A carriage on a linear axis carries a wafer pod; this piece joins the two. Datum: the carriage's top face and middle, x along the axis. The carriage is 178 × 74 mm, with M5 threads at (±40, ±32), 4 mm dowels at (−26, 32) and (26, −32), and grease nipples at (13, 32) and (−13, −32) that must stay reachable. The axis body, 75 mm wide, passes 11 mm below the datum. At the +x end, screw heads on it, within 52 mm width, reach 7 mm below.

The pod rests on three pins with 5 mm shanks at (40, ±57.5) and (−60, 0); its underside is 7.5 mm up, and screw heads under it stand up to 1.8 mm lower. Two hand locks turn on 5 mm shoulders at (0, ±87.5), level with the datum. Each has a 2.5 mm stop pin, 6.5 mm from its pivot and toward the middle when shut, that reaches 3 mm below the datum; seen from above, both open anticlockwise. A sensor flag hangs from M3 screws at (±12, 57), 19 mm down. Load is 8 kg, about 800 N in a hard stop. 600 a year.

Pins, dowels and lock pivots must agree in one piece, so I mill it from 6061. It is 216 × 186 mm and 18 mm thick, with a deck 6 mm higher in the middle. The deck's top is 5 mm above the datum, leaving 2.5 mm under the pod and 0.7 mm under its screw heads.

Below, a nest of 192 × 77 mm takes the carriage. A saddle 77 mm wide lets the body pass with 1 mm a side and 1.5 mm above. The +x wall is cut higher over 52 mm, to clear the screw heads by about 1 mm. Four pockets save mass and leave 5 mm of deck, enough for the pins' shanks.

Two 10 mm holes let a grease gun reach the nipples. The full 18 mm at the sides guides the locks' shoulder screws, and curved slots there limit each lock to a quarter turn. M5 heads are countersunk below the pod, and two M3 threads underneath take the flag.

The part in build123d (millimetres):

```python
"""Pod plate. The datum, the carriage's top face, is at z = 67 here; x and y start from the carriage's middle."""

from math import cos, radians, sin
from build123d import *

PITCHES = {2.5: 0.45, 3: 0.5, 4: 0.7, 5: 0.8, 6: 1, 8: 1, 12: 1}  # M8 and M12 are fine threads
CLEARANCE = {2.5: 2.7, 3: 3.4, 4: 4.5, 5: 5.5, 6: 6.6}
SUNK_HEAD = 2.24  # ISO 10642, in thread diameters
POINT = 0.3  # a drill's point, in diameters
PRESS = 0.02
WIDTH = 75
HEIGHT = 56
CLAMP_W = 52
CARRIAGE_TOP = 67
FLANGE_X = 89
FLANGE_Y = (27, 37)
FLANGE_MID = sum(FLANGE_Y) / 2
GREASE_X = 13
TABLE_SCREWS = [(x, y) for x in (-40, 40) for y in (-FLANGE_MID, FLANGE_MID)]
TABLE_DOWELS, DOWEL_D = [(-26, FLANGE_MID), (26, -FLANGE_MID)], 4
FLAG_SCREW = (12, 57)
FLAG_THREAD = 7
PLATE_L, PLATE_W, PLATE_Z, PLATE_R, PLATE_CHAMFER = 216, 186, (48, 66), 2, 0.5
DECK_L, DECK_W, DECK_R, DECK_TOP = 198, 156, 8, 72
SADDLE_W, SADDLE_Z = WIDTH + 2, HEIGHT + 1.5
SCREW_WAY_Z = 61  # the +x end wall passes over the screw heads on the axis body
NEST_L, POCKET_R, GREASE_GUN_D = 2 * FLANGE_X + 14, 6.5, 10
POCKETS, POCKET_L, POCKET_W = [(x, y) for x in (-58, 58) for y in (-58, 58)], 68, 28
PINS = [(40, 57.5), (40, -57.5), (-60, 0)]  # the load port's three-pin pattern at half size
PIN_SHANK_D = 5
LOCK_Y = 87.5
PIVOT_D = 5
LOCK_TURN = 90
STOP_PIN_R = 6.5
STOP_PIN_D = 2.5
STOP_SLOT = 3
X, Y, Z = Vector(1, 0, 0), Vector(0, 1, 0), Vector(0, 0, 1)
ON_FACE = (Align.CENTER, Align.CENTER, Align.MIN)
BOTH = (-1, 1)


def facing(at, way):
    """A place whose z axis points that way."""
    return Plane(origin=at, z_dir=way, x_dir=Y if abs(way.X) else X).location


def pad(xs, ys, zs, mode=Mode.ADD):
    with Locations(Vector(*(sum(span) / 2 for span in (xs, ys, zs)))):
        Box(*(abs(b - a) for a, b in (xs, ys, zs)), mode=mode)


def notch(xs, ys, zs):
    pad(xs, ys, zs, Mode.SUBTRACT)


def about(half, middle=0):
    return middle - half, middle + half


def holes(places, way, d, depth, counterbore=None, countersink=None):
    """Holes that enter at the places and run that way; counterbore is (diameter, depth)."""
    with Locations(*[facing(at, way) for at in places]):
        Cylinder(d / 2, depth, align=ON_FACE, mode=Mode.SUBTRACT)
        if counterbore:
            Cylinder(counterbore[0] / 2, counterbore[1], align=ON_FACE, mode=Mode.SUBTRACT)
        if countersink:
            Cone(countersink / 2, d / 2, (countersink - d) / 2, align=ON_FACE, mode=Mode.SUBTRACT)


def core_d(d):
    return round(d - PITCHES[d], 2)


def core_depth(d, thread):
    return round(thread + 3 * PITCHES[d], 2)


def stepped(places, way, d, depth, pilot, floor):
    """Blind holes, with the pilot drill's run-out and point under them."""
    hole = turned([(0, 0), (d / 2, 0), (d / 2, depth), (pilot / 2, depth), (pilot / 2, floor), (0, floor + POINT * pilot)])
    with Locations(*[facing(at, way) for at in places]):
        add(hole, mode=Mode.SUBTRACT)


def tapped(places, way, d, depth, drill_depth=None):
    stepped(places, way, d, depth, core_d(d), drill_depth or core_depth(d, depth))


def symmetric(corners):
    """The corners, completed about u = 0."""
    return [*corners, *[(-c[0], *c[1:]) for c in reversed(corners)]]


def outline(corners, mirrored=False):
    """A face through corners (u, v) or (u, v, radius)."""
    if mirrored:
        corners = symmetric(corners)
    face = Face(Wire.make_polygon([c[:2] for c in corners]))
    for u, v, radius in (c for c in corners if len(c) == 3):
        face = face.fillet_2d(radius, [face.vertices().sort_by_distance((u, v))[0]])
    return face if face.normal_at().Z > 0 else -face


def turned(corners):
    """A solid of revolution about z through corners (r, z)."""
    with BuildPart() as piece:
        with BuildSketch(Plane.XZ):
            add(outline(corners))
        revolve(axis=Axis.Z)
    return piece.part


def stop_arc(side):
    """Start, middle and end of the slot in which a lock's stop pin runs."""
    half = radians(LOCK_TURN / 2)
    reach = half - (STOP_SLOT - STOP_PIN_D) / 2 / STOP_PIN_R
    return [(side * STOP_PIN_R * sin(angle), side * (LOCK_Y - STOP_PIN_R * cos(angle))) for angle in (half - reach, half, half + reach)]


bottom, top = PLATE_Z
with BuildPart() as plate:
    with BuildSketch(Plane.XY.offset(bottom)):
        RectangleRounded(PLATE_L, PLATE_W, PLATE_R)
    extrude(amount=top - bottom)
    chamfer(plate.faces().sort_by(Axis.Z)[-1].edges(), PLATE_CHAMFER)
    with BuildSketch(Plane.XY.offset(top)):
        RectangleRounded(DECK_L, DECK_W, DECK_R)
    extrude(amount=DECK_TOP - top)
    notch(about(PLATE_L / 2), about(SADDLE_W / 2), (bottom, SADDLE_Z))
    notch((0, PLATE_L / 2), about(CLAMP_W / 2), (bottom, SCREW_WAY_Z))
    with BuildSketch(Plane.XY.offset(bottom)):  # the carriage's nest, and four pockets to save weight
        RectangleRounded(NEST_L, SADDLE_W, POCKET_R)
        with Locations(*POCKETS):
            RectangleRounded(POCKET_L, POCKET_W, POCKET_R)
    extrude(amount=CARRIAGE_TOP - bottom, mode=Mode.SUBTRACT)
    deck = DECK_TOP - CARRIAGE_TOP
    holes([(*at, DECK_TOP) for at in TABLE_SCREWS], -Z, CLEARANCE[5], deck, countersink=5 * SUNK_HEAD)
    holes([(*at, DECK_TOP) for at in TABLE_DOWELS], -Z, DOWEL_D + PRESS, deck)
    holes([(*at, DECK_TOP) for at in PINS], -Z, PIN_SHANK_D, deck)
    holes([(s * GREASE_X, s * FLANGE_MID, DECK_TOP) for s in BOTH], -Z, GREASE_GUN_D, deck)
    holes([(0, s * LOCK_Y, top) for s in BOTH], -Z, PIVOT_D, top - bottom)
    with BuildSketch(Plane.XY.offset(top)):
        for s in BOTH:
            SlotArc(Edge.make_three_point_arc(*stop_arc(s)), STOP_SLOT)
    extrude(amount=STOP_SLOT, dir=-Z, mode=Mode.SUBTRACT)
    tapped([(s * FLAG_SCREW[0], FLAG_SCREW[1], bottom) for s in BOTH], Z, 3, FLAG_THREAD)

result = plate.part
```
